- Carries the rubber-like buffers of a robot joint's end stop, one for each direction.
- Datum: the centre of a slot's floor in an iron casting. The slot is 46.1 mm long in the direction of the blow and 38 mm wide, and its end shoulders are 8 mm high.
- Two M10 threads lie 12 mm either side of the centre along the slot, 17 mm deep.
- A buffer, 24 x 24 mm and 20 mm long, is bonded to each end. It must cover the height from 12 to 36 mm, where the opposing lugs strike. Its outer face lies 43 mm from the centre.
- One blow gives up to 50 kN on one buffer, which is then replaced.
- Splashed with coolant. Two per robot, 1,200 a year.

The buffers and the slot set the envelope: 46 mm between the buffers, 24 mm wide and 36 mm high. I drew a plain block, milled from sawn stock and painted. S235 is the usual choice for a part that only passes on compression, but the wall behind the buffers needs a stronger steel, as shown below. I chose 42CrMo4, quenched and tempered to a yield of at least 650 MPa. The stock is bought in that state, so no heat treatment follows the milling and the length holds.

Paint stays off the ends, the underside and the seats of the screw heads. A coat of 0.06 mm on both ends would take more than the slot's 0.1 mm of play, and the buffers must be bonded to bare steel. The length is milled to between 45.9 and 46.0 mm. The bare strip between slot and buffer is touched up after fitting.

The slot's shoulder takes the blow. The pressure is 50,000 / (24 × 8) = 260 MPa, which would mark the lower edge of a block of S235 but is well under this steel's yield.

The force acts 20 mm above the middle of the shoulder and tips the block with 1,000 N m. The farther screw then pulls with about 26 kN, which an M10 of class 12.9 can bear.

The heads are sunk 11 mm, so nothing stands above the block, and 25 mm of steel stays under them. The counterbores leave only 2 mm of wall behind the upper part of each buffer. This is the block's weak spot. A full blow presses on the end with 50,000 / (24 × 24) = 87 MPa and, near the top edge, bends this wall into the counterbore. At 5 mm from its middle the wall is 3.5 mm thick, and the stress there is about 6 × (87 × 5² / 2) / 3.5² = 530 MPa, over twice the yield of S235.

So a block of S235 would bulge inward there, and a new buffer would find no flat face. The 42CrMo4 stays below its yield by a factor of 650 / 530 = 1.2, and the wall springs back.

CAD program (CadQuery, mm):

```python
"""Stop block."""

import cadquery as cq

BLOCK = (46, 24, 36)  # of 42CrMo4, quenched and tempered to a yield of at least 650 MPa, for the thin walls behind the buffers
BLOCK_BOLTS = [(-12, 0), (12, 0)]

# arm screws, M10
clearance, counterbore, sink = 11, 18, 11

result = (
    cq.Workplane("XY")
    .box(*BLOCK, centered=(True, True, False))
    .faces(">Z")
    .workplane()
    .pushPoints(BLOCK_BOLTS)
    .cboreHole(clearance, counterbore, sink)
)
```
